This base carries a robot arm on a shelf. Datum: turning axis and mounting face; angles from x.

- Shelf: M20 bolts at radius 218, at 30°, 150° and 270°; 12 mm pins at x ±210.
- Reducer output: 140 mm across, its face at height 236; six M12 at radius 56, ±13° about 60°, 180° and 300°. Old grease leaves on the axis.
- Sliding steel stop: 18 wide, ±55° long, on radius 99 from height 226 up; travels ±85° about 225°.
- At height 45: round cover, radius 199; posts (M8, y ±188.25), connector box (M6, x ±60, y 255) and gauge post (M6, x −191.5, y ±8), all screwed from below; hose clip (two M6, 16 apart, radius 188.5, 195°); earth screw (M5, radius 186, 135°).
- A 50 mm hose lies at radius 153, its underside at height 34.

Overturning moment 6 kN·m in a crash; the stop hits with 39 kN. Coolant gets in. 400 a year.

The crash load picks the material. The stop's end bears on about 18 × 14 mm, so 39 kN gives 155 MPa, which ductile iron takes. Sand casting suits a heavy hollow piece at 400 a year.

A pedestal tapers from 246 to 238 mm, which leaves the hose 5 mm at its foot. Its walls are 16.5 mm. The roof is 36 mm thick, because it holds M12 threads 23 deep and a track 18.5 wide and 14 deep. Grease goes down a 10 mm hole on the axis and out sideways through a plugged way. Without an outlet, coolant stands in the track up to 14 mm deep round the steel stop. So two 6 mm holes drain it through the pedestal's side, at 100° and 350°: one near each end, because the stop parts the track in two. They are centred at height 228.5, so that they cut 0.5 mm below the track's floor and empty it.

The round foot is 478 mm across at its widest. At 6 kN·m the worst M20 sees 6,000 / (1.5 × 0.218) = 18 kN. The bolts sit in pockets open to the edge. Round the pedestal the floor drops to 30 mm for the hose. Six holes drain it into a relief underneath, and a gutter leads the water out. Facing the rim to 45 mm cuts away its inner edge's cast round and leaves a sharp edge, which the hose clears by only 0.1 mm. So the edge gets a 4 mm radius, turned after facing. The hose then clears it by 0.7 mm, and meets a round if it shifts.

The part in FreeCAD (millimetres):

```python
"""Base."""

import math
import FreeCAD as App
import Part
from FreeCAD import Vector

LEAD = 0.5  # lead-in chamfer
STOCK = 3  # on the cast faces that are machined
PITCH = {3: 0.5, 4: 0.7, 5: 0.8, 6: 1, 8: 1.25, 10: 1.5, 12: 1.75, 20: 2.5}
CLEAR = {3: 3.4, 4: 4.5, 5: 5.5, 6: 6.6, 8: 9, 10: 11, 12: 13.5, 20: 22}
COUNTERBORE = {4: 7.5, 5: 9.5, 6: 11, 8: 14}
UP, DOWN = Vector(0, 0, 1), Vector(0, 0, -1)


def polar(r, degrees):
    return r * math.cos(math.radians(degrees)), r * math.sin(math.radians(degrees))


def bolt_circle(m, pcd, count, first=0):
    return m, [polar(pcd / 2, first + 360 * k / count) for k in range(count)]


# bolts are (m, points)
MAIN_BOLTS = (12, [polar(56, a + b) for a in (60, 180, 300) for b in (-13, 13)])
MAIN_GEAR_OUT, MAIN_GEAR_CARRIER = 58, 140
PILOT_DEPTH = 4  # recess that centres the reducer's output
PLUG_M = 10
PLUG_PITCH = 1
PLUG_THREAD = 10
GREASE_WAY = 10
# drains are (under, r, angle); under: how far the way lies below the pedestal's top
BASE_DRAIN = (23, 119.5, 120)
TRACK_DRAIN_D, TRACK_DRAINS = 6, [(11.5, 120, angle) for angle in (100, 350)]  # let coolant out of the stop's track, from just below its floor
FOOT_D, FOOT_HEIGHT, FLOOR = 476, 45, 30
FOOT_CHAMFER = 1.5  # cast, below the parting line, so that the mounting face ends in a blunt edge
RELIEF_D, RELIEF, DRAINS = 316, 6, bolt_circle(6, 294, 6, 30)
GUTTER, GUTTER_DEPTH = (polar(RELIEF_D / 2 - 12, 135), polar(FOOT_D / 2 + 4, 135), 12), 4  # lets drained water out from under the foot
PEDESTAL_FOOT, PEDESTAL_TOP, PEDESTAL_WALL, PEDESTAL_ROOF = 246, 238, 16, 36
A1_SEAT = 294
BASE_TOP = A1_SEAT - MAIN_GEAR_OUT + PILOT_DEPTH
ANCHOR_R, ANCHOR_ANGLES, ANCHOR_POCKET, ANCHOR_SEAT = 218, (270, 30, 150), 36, 24
ANCHORS = (20, [polar(ANCHOR_R, a) for a in ANCHOR_ANGLES])
FOOT_PINS, FOOT_PIN_DEPTH = (12, [(-210, 0), (210, 0)]), 20
TAIL_WIDTH, TAIL_END = 220, 290  # carries the connector box
COVER_R = 199
COVER_T = 1.5
POST_D = 20
POST_GRIP = 25
POST_R = COVER_R - COVER_T / 2 - POST_D / 2
POST_BOLTS = (8, [(0, -POST_R), (0, POST_R)])
RIM_R = 186
RIM_EDGE = 4  # turned on the rim's inner edge after facing, so that it can't chafe the hose
RIM_CLIP_ANGLE = 195
RIM_EARTH_ANGLE = 135
EARTH_M = 5
EARTH_THREAD = 10
BOX_BOLTS = (6, [(-60, 255), (60, 255)])
A1_LIMIT = 185
OVERRUN = 2
COLUMN_STOP_HALF = 48  # the angle from the block's middle to a tube's middle
STOP_AT = 45
SLIDER_R = 99
SLIDER_FOOT = 55
SLIDER_HEAD = 30
TRACK_WIDTH = 18.5
TRACK_DEPTH = 14
HOLDER_BOLTS = (5, [(0, -8), (0, 8)])
GAUGE_POST_R = 191.5
CLIP_THREAD = 10
HARNESS_CLIP_BOLTS = bolt_circle(6, 16, 2)  # two screws keep it from swivelling
CLIP_R = 188.5

RIM_CLIP = App.Placement(Vector(*polar(CLIP_R, RIM_CLIP_ANGLE), FOOT_HEIGHT), App.Rotation(UP, RIM_CLIP_ANGLE - 90))
TRACK_MIDDLE = 270 - STOP_AT  # opposite that block when the arm looks along -y
SLIDER_TRAVEL = A1_LIMIT + OVERRUN + COLUMN_STOP_HALF + SLIDER_HEAD - 180
GAUGE_POST_BOLTS = (6, [(-GAUGE_POST_R, y) for _, y in HOLDER_BOLTS[1]])


def line(a, b):
    return Part.LineSegment(a, b).toShape()


def arc(a, b, c):
    return Part.Arc(a, b, c).toShape()


def turned(profile, z=0):
    """Revolves corners (diameter, z) about the z axis; a third number rounds that corner."""
    corners = [Vector(p[0] / 2, 0, z + p[1]) for p in profile]
    edges = []
    here = corners[0]
    for k in range(1, len(corners)):
        corner = corners[k]
        if len(profile[k]) == 3:
            radius = profile[k][2]
            back = (corners[k - 1] - corner).normalize()
            ahead = (corners[(k + 1) % len(corners)] - corner).normalize()
            half = back.getAngle(ahead) / 2
            reach = radius / math.tan(half)
            inward = (back + ahead).normalize()
            start, end = corner + back * reach, corner + ahead * reach
            middle = corner + inward * (radius / math.sin(half) - radius)
            edges += [line(here, start), arc(start, middle, end)]
            here = end
        else:
            edges.append(line(here, corner))
            here = corner
    edges.append(line(here, corners[0]))
    return Part.Face(Part.Wire(edges)).revolve(Vector(0, 0, 0), UP, 360)


def on(z, points):
    return [Vector(x, y, z) for x, y in points]


def bore(part, way, d, depth, points, above=0):
    """Flat-bottomed holes into a face that looks along way; above clears what stands over it."""
    return part.cut([Part.makeCylinder(d / 2, depth + above, p + way * above, way * -1) for p in points])


def seat(part, z, d, depth):
    """A fitting bore with its lead-in."""
    return part.cut(turned([(0, -depth), (d, -depth), (d, -LEAD), (d + 2 * LEAD, 0), (0, 0)], z))


def tap_drill(m, pitch=None):
    return round(m - (pitch or PITCH[m]) + 0.01, 1)


def tapped(part, m, points, depth):
    """Blind threads, drilled three pitches deeper."""
    part = bore(part, UP, tap_drill(m), depth + 3 * PITCH[m], points)
    return bore(part, UP, m, depth, points)


def counterbored(part, m, points, depth, above):
    """Clearance holes from below, over the plane on which the heads bear, and the heads' room under it."""
    part = bore(part, DOWN, CLEAR[m], depth, points)
    return bore(part, DOWN, COUNTERBORE[m], 0, points, above)


def slot(a, b, width, z, height):
    """What a cutter clears above z on its way from a to b."""
    a, b = Vector(*a, z), Vector(*b, z)
    along = (b - a).normalize() * (width / 2)
    side = Vector(-along.y, along.x, 0)
    outline = Part.Wire([
        line(a - side, b - side),
        arc(b - side, b + along, b + side),
        line(b + side, a + side),
        arc(a + side, a - along, a - side),
    ])
    return Part.Face(outline).extrude(Vector(0, 0, height))


def drain_mouth(drain):
    under, r, angle = drain
    out = Vector(*polar(1, angle), 0)
    return out * r + Vector(0, 0, BASE_TOP - under), out


def drain_way(part, drain):
    """From the middle of the reducer output's seat to a plug in the pedestal's side."""
    part = bore(part, UP, GREASE_WAY, drain[0] + GREASE_WAY / 2, [Vector(0, 0, BASE_TOP)])
    mouth, out = drain_mouth(drain)
    part = bore(part, out, tap_drill(PLUG_M, PLUG_PITCH), drain[1], [mouth])
    return bore(part, out, PLUG_M, PLUG_THREAD, [mouth], above=2)


def tail_outline(z, inset):
    x, r = TAIL_WIDTH / 2 - 20, 20 - inset
    low, high = TAIL_END - 110 + 20, TAIL_END - 20
    return Part.Wire([
        line(Vector(-x, low - r, z), Vector(x, low - r, z)),
        Part.makeCircle(r, Vector(x, low, z), UP, 270, 360),
        line(Vector(x + r, low, z), Vector(x + r, high, z)),
        Part.makeCircle(r, Vector(x, high, z), UP, 0, 90),
        line(Vector(x, high + r, z), Vector(-x, high + r, z)),
        Part.makeCircle(r, Vector(-x, high, z), UP, 90, 180),
        line(Vector(-x - r, high, z), Vector(-x - r, low, z)),
        Part.makeCircle(r, Vector(-x, low, z), UP, 180, 270),
    ])


def base_casting():
    top, rim, under = BASE_TOP + STOCK, FOOT_HEIGHT + STOCK, FOOT_CHAMFER + STOCK
    casting = turned([(0, -STOCK), (FOOT_D + 2 - 2 * under, -STOCK), (FOOT_D + 2, FOOT_CHAMFER), (FOOT_D - 2, rim, 22), (350, rim, 4), (336, FLOOR, 8), (PEDESTAL_FOOT, FLOOR, 12), (PEDESTAL_TOP, top, 3), (0, top)])
    rise = rim - FOOT_CHAMFER - 0.5
    parting = tail_outline(FOOT_CHAMFER, 0)
    upper = Part.makeLoft([parting, tail_outline(FOOT_CHAMFER + rise, rise * math.tan(math.radians(2)))], True, True)
    lower = Part.makeLoft([tail_outline(-STOCK, under), parting], True, True)
    return casting.fuse(upper).fuse(lower).removeSplitter()


def base_room():
    return turned([(0, -STOCK), (RELIEF_D, -STOCK), (RELIEF_D - 4, RELIEF, 3), (PEDESTAL_FOOT - 2 * PEDESTAL_WALL, RELIEF, 6),
                   (PEDESTAL_TOP - 2 * PEDESTAL_WALL, BASE_TOP - PEDESTAL_ROOF, 12), (0, BASE_TOP - PEDESTAL_ROOF)])


def arc_slot(middle, half, width):
    """A round-ended arc on the slider's radius."""
    first, last, r = middle - half, middle + half, width / 2

    def point(radius, angle):
        return Vector(*polar(radius, angle), 0)

    inner, outer = SLIDER_R - r, SLIDER_R + r
    return Part.Face(Part.Wire([
        arc(point(outer, first), point(outer, middle), point(outer, last)),
        arc(point(outer, last), point(SLIDER_R, last) + point(r, last + 90), point(inner, last)),
        arc(point(inner, last), point(inner, middle), point(inner, first)),
        arc(point(inner, first), point(SLIDER_R, first) + point(r, first - 90), point(outer, first)),
    ]))


base = base_casting().cut(base_room())
base = bore(base, DOWN, 800, 0, [Vector(0, 0, 0)], above=10)
base = bore(base, UP, PEDESTAL_FOOT, 0, [Vector(0, 0, BASE_TOP)], above=10)
base = base.cut(turned([(300, FOOT_HEIGHT), (800, FOOT_HEIGHT), (800, 60), (300, 60)])).removeSplitter()
rim_edges = [e for e in base.Edges
             if isinstance(e.Curve, Part.Circle) and abs(e.Curve.Radius - 174) < 1 and abs(e.CenterOfMass.z - FOOT_HEIGHT) < 0.01]
base = base.makeFillet(RIM_EDGE, rim_edges)
base = seat(base, BASE_TOP, MAIN_GEAR_CARRIER, PILOT_DEPTH)
base = tapped(base, MAIN_BOLTS[0], on(BASE_TOP - PILOT_DEPTH, MAIN_BOLTS[1]), 23)
base = drain_way(base, BASE_DRAIN)
track = arc_slot(TRACK_MIDDLE, SLIDER_FOOT + SLIDER_TRAVEL, TRACK_WIDTH).extrude(Vector(0, 0, TRACK_DEPTH))
base = base.cut(track.translated(Vector(0, 0, BASE_TOP - TRACK_DEPTH)))
for drain in TRACK_DRAINS:
    mouth, out = drain_mouth(drain)
    base = bore(base, out, TRACK_DRAIN_D, drain[1] - SLIDER_R, [mouth])
base = tapped(base, HARNESS_CLIP_BOLTS[0], [RIM_CLIP.multVec(p) for p in on(0, HARNESS_CLIP_BOLTS[1])], CLIP_THREAD)
base = tapped(base, EARTH_M, on(FOOT_HEIGHT, [polar(RIM_R, RIM_EARTH_ANGLE)]), EARTH_THREAD)
base = base.cut(slot(*GUTTER, 0, GUTTER_DEPTH))
for angle in ANCHOR_ANGLES:
    base = base.cut(slot(polar(ANCHOR_R, angle), polar(ANCHOR_R + 40, angle), ANCHOR_POCKET, ANCHOR_SEAT, FOOT_HEIGHT))
base = bore(base, DOWN, CLEAR[ANCHORS[0]], FOOT_HEIGHT, on(0, ANCHORS[1]))
base = bore(base, DOWN, CLEAR[DRAINS[0]], FLOOR, on(0, DRAINS[1]))
base = bore(base, DOWN, FOOT_PINS[0], FOOT_PIN_DEPTH, on(0, FOOT_PINS[1]))
for m, points in (POST_BOLTS, BOX_BOLTS, GAUGE_POST_BOLTS):
    base = counterbored(base, m, on(FOOT_HEIGHT - POST_GRIP, points), POST_GRIP, FOOT_HEIGHT)

result = base.removeSplitter()
Part.show(result)
```
